A robot's upper cabinet stands on four hollow legs, 40 mm square outside, at the corners of a 450 × 620 mm rectangle. Each leg needs an end that the cabinet can be bolted to.
- One M10 screw comes down on the leg's centre line and reaches 11.5 mm below the joint face. The leg is open below, with 34 mm clear inside.
- The cabinet rests flat on the joint face.
- The arm on the cabinet makes a tilting moment of 370 N m in a stop. At worst one corner takes it all across 450 mm: about 820 N, up or down.
- The end is joined to the leg for good; the cabinet must come off again.
- 80 a year, used indoors.

A hollow leg offers no thread, so it gets a plate on top. S235 welds to the leg, and a laser cuts the plate from flat stock with its hole.

The thickness is 10 mm, one screw diameter, which gives M10 nearly seven turns. 820 N on a stress area of 58 mm² is only 14 MPa, so the thread is sized for firm tightening and repeated use. The hole goes right through: the screw's last 1.5 mm ends in the hollow leg and can't bottom.

At 48 mm square the plate stands 4 mm over the leg on every side. That ledge takes a fillet weld from below, so no weld has to be ground off the joint face. The corners have a 4 mm radius.

The model, in CadQuery:

```python
"""Riser cap."""

import cadquery as cq

TUBE = 40
TUBE_R = 4
RISER_CAP = 10

thickness = RISER_CAP
holes = [(0, 0, 10)]

plate = (
    cq.Workplane("XY")
    .rect(TUBE + 8, TUBE + 8)
    .extrude(thickness)
    .edges("|Z")
    .fillet(TUBE_R)
)
for x, y, d in holes:
    plate = plate.cut(cq.Workplane("XY").center(x, y).circle(d / 2).extrude(thickness))

result = plate
```
